The side walls of a clean bench are hollow, with a window in each. This piece lines the top and the bottom edge of the window opening, between the inner wall plane and the outer sheet.

Datum: the opening's edge in the inner wall plane, mid-width; distances in mm.

- Outer wall sheet: its inner face lies 48.8 outwards.
- Upright linings at both ends of the edge, 402 apart.
- At the top, the ceiling lies 35 above the edge, and the inner wall must be closed up to it.
- At the bottom, the worktop's upstand begins 8 below the edge; the inner wall must continue behind it for sealing.
- The bottom edge carries a 2.6 kg pane on two rubber blocks, 36 × 10, at 120 either side of centre and 44 outwards.
- Wiped with 70% ethanol, exposed to UV.
- 1,600 a year.

Top and bottom ask for nearly the same thing: a shelf out to the wall sheet and a strip of inner wall. One shape can serve both, turned over, which halves the number of different pieces.

It is an L in 1.2 mm DC01 sheet, laser-cut, folded once at 2 mm inside radius and painted after welding.

- The shelf leg is 48.8 mm, so it meets the wall sheet. Its outer end lies right under the pane's blocks, next to the weld, so the 26 N of glass hardly bends it.
- The wall leg is 35 mm. At the top it just reaches the ceiling. At the bottom it runs 27 mm down behind the worktop's upstand, which gives the sealant a backing.
- The length is 402 mm, to butt between the upright linings.

There are no holes.

The model, in OpenSCAD:

```openscad
// Ledge.

$fn = 96;

T = 1.2;
BEND_R = 2;                                // inside radius of the bends
POST_W = 50;
REVEAL_W = 402;
LEDGE_H = 35;

wall = LEDGE_H;
length = REVEAL_W;

// Points of an arc around centre, from angle start to angle end
function arc(centre, r, start, end, steps = $fn / 4) =
    [for (i = [0 : steps])
        let (a = start + (end - start) * i / steps)
        centre + r * [cos(a), sin(a)]];

module profile() {
    bend = [BEND_R + T, -BEND_R - T];
    polygon(concat(
        [[POST_W - T, 0]],
        arc(bend, BEND_R + T, 90, 180),
        [[0, -wall], [T, -wall]],
        arc(bend, BEND_R, 180, 90),
        [[POST_W - T, -T]]
    ));
}

linear_extrude(height = length, center = true)
    profile();
```
